Between a small air motor and its planetary gears, one piece must stop the planets and their pins from drifting back and also hold the motor's front bearing. Datum is the front face of that bearing: 13 mm outside, its outer ring solid from 11.25 mm, its inner ring 8.24 mm across and standing 0.04 mm proud. Three planets, with hubs 3.65 mm across on a 4.8 mm radius, end 4.1 mm ahead. The gear ring around them has tooth tips on 13.8 mm and its rear face 2 mm ahead; the motor's end plate meets the datum. All this is clamped together in a 19 mm bore and keyed by a 1.5 mm pin at 8 mm radius. The motor's 5.6 mm sun gear must pass through at assembly, and its oily leak air must reach the gears. The bearing pushes forward with 10 N. Build rate: 1,500 a year.

Planet hubs rub on this ring, so it is of nitriding steel 31CrMoV9, turned, nitrided, and ground with both faces square.

The flange is 18.9 mm across and 2 mm thick and is clamped between gear ring and end plate. A 13.4 mm boss reaches another 2 mm forward, inside the gear ring's teeth with 0.2 mm to spare all round. It ends 0.1 mm from the planets, so they run free but cannot drift, and it covers the ends of their pins.

The 6 mm bore lets the 5.6 mm sun gear through at assembly, and afterwards leads leak air and oil to the gears. At the rear it widens to 9 mm for a depth of 1 mm. This clears the turning inner ring, so only the bearing's outer ring rests on the face. A 1.6 mm hole takes the pin.

CAD program (OpenSCAD, mm):

```openscad
// Thrust ring. Its boss reaches into the ring gear and backs the planets' hubs;
// its bore leads the motor's oily leak air to the gears.
// z runs to the rear from the boss's front end; the bearing's front face, the datum, is at z = 4.

$fn = 96;

EDGE = 0.3;    // chamfers
BREAK = 0.15;  // broken edges
RELIEF = 1;
CARRIER_D = 13.4;
THRUST_D = 18.9;
THRUST_BORE = 6;
THRUST_L = 4;
THRUST_BOSS_L = 2;
THRUST_RECESS_D = 9;
PIN_R = 8;
PIN_HOLE_D = 1.6;

eps = 0.01;

// Half sections as [radius, z], from the front to the rear.
THRUST_OUT = [
    [CARRIER_D / 2 - EDGE, 0],
    [CARRIER_D / 2, EDGE],
    [CARRIER_D / 2, THRUST_BOSS_L],
    [THRUST_D / 2, THRUST_BOSS_L],
    [THRUST_D / 2, THRUST_L - EDGE],
    [THRUST_D / 2 - EDGE, THRUST_L]
];
THRUST_IN = [
    [THRUST_BORE / 2 + BREAK, 0],
    [THRUST_BORE / 2, BREAK],
    [THRUST_BORE / 2, THRUST_L - RELIEF],
    [THRUST_RECESS_D / 2, THRUST_L - RELIEF],
    [THRUST_RECESS_D / 2, THRUST_L]
];

module half_section(outside, inside) {
    polygon(concat(inside, [for (i = [len(outside) - 1 : -1 : 0]) outside[i]]));
}

module ring() {
    difference() {
        rotate_extrude() half_section(THRUST_OUT, THRUST_IN);
        translate([0, -PIN_R, -eps])
            cylinder(d = PIN_HOLE_D, h = THRUST_L + 2 * eps);
    }
}

ring();
```
